Between a guard's side bar and its curved front sits this joint, two to a machine and 1000 a year, where hands reach past it. From the middle of its outer rear edge (x inward, y rearward, z up), the bar's end face is 8 mm thick and 80 mm high, with M3 threads 9 mm deep at x 4, z 0 and ±21; the front's metal wing lies on the outer face from y −7 forward, with holes for M3 screws at y −13, z ±14. A lean of 50 N acts downward 155 mm ahead of the bar's end.

The joint turns screws from the front into screws from the side, and it shows. It is milled from acetal, which cuts cleanly, takes threads and needs no coating. At this volume a mould isn't needed.

It is 80 mm high, 20 mm long and 10.5 mm thick. Three M3 cap screws pass through it into the bar, with heads sunk 3.2 mm. The wing's two M3 threads cross between them, with about 4 mm of plastic left.

The lean makes 50 x 142 = 7,100 N mm about the wing's screws, 28 mm apart, or 254 N on each. With 8.5 mm of thread in the acetal, bearing is 254 / (3 x 8.5) = 10 MPa.

The front leans back by 12 mm over the last 15 mm at both ends, which leaves the sunk heads on flat ground. The inner front edges are rounded to 3 mm for hands. It is symmetrical about mid-height and fits either side.

The model, in CadQuery:

```python
"""Guard joint. Built about the middle of its outer rear edge; here x points outward, so the brief's x 4 is x -4."""

import cadquery as cq

HEIGHT = 560
CLEAR = {2.5: 2.9, 3: 3.4, 4: 4.5, 5: 5.5}
COUNTERBORE, COUNTERBORE_DEEP = 6, 3.2  # for M3 cap screws
GUARD_LOW = 480
GUARD_T = 8
GUARD_H = HEIGHT - GUARD_LOW
JOINT_REAR_R = 2
JOINT_T, JOINT_L, JOINT_R, JOINT_SCREWS, WING_SCREWS, WING_SCREW_Y = 10.5, 20, 3, (-21, 0, 21), (-14, 14), -13
JOINT_LEAN = (12, 15)  # its front leans back at both ends


def joint_front():
    """The corners of a guard joint's front edge in (y, z), from the top down."""
    upper = [(JOINT_LEAN[0] - JOINT_L, GUARD_H / 2), (-JOINT_L, GUARD_H / 2 - JOINT_LEAN[1])]
    return upper + [(y, -z) for y, z in upper[::-1]]


joint = (
    cq.Workplane("YZ")
    .polyline([(0, GUARD_H / 2), *joint_front(), (0, -GUARD_H / 2)])
    .close()
    .extrude(-JOINT_T)
)
joint = (
    joint.faces("<X")
    .edges()
    .filter(lambda e: e.Center().y < JOINT_LEAN[0] - JOINT_L - 0.01)
    .fillet(JOINT_R)
)
joint = joint.faces("<X").edges(">Y").fillet(JOINT_REAR_R)
joint = (
    joint.copyWorkplane(cq.Workplane("XZ", origin=(0, -JOINT_L, 0)))
    .pushPoints([(-GUARD_T / 2, z) for z in JOINT_SCREWS])
    .cboreHole(CLEAR[3], COUNTERBORE, COUNTERBORE_DEEP)
)
joint = (
    joint.copyWorkplane(cq.Workplane("YZ"))
    .pushPoints([(WING_SCREW_Y, z) for z in WING_SCREWS])
    .hole(3)
)

result = joint
```
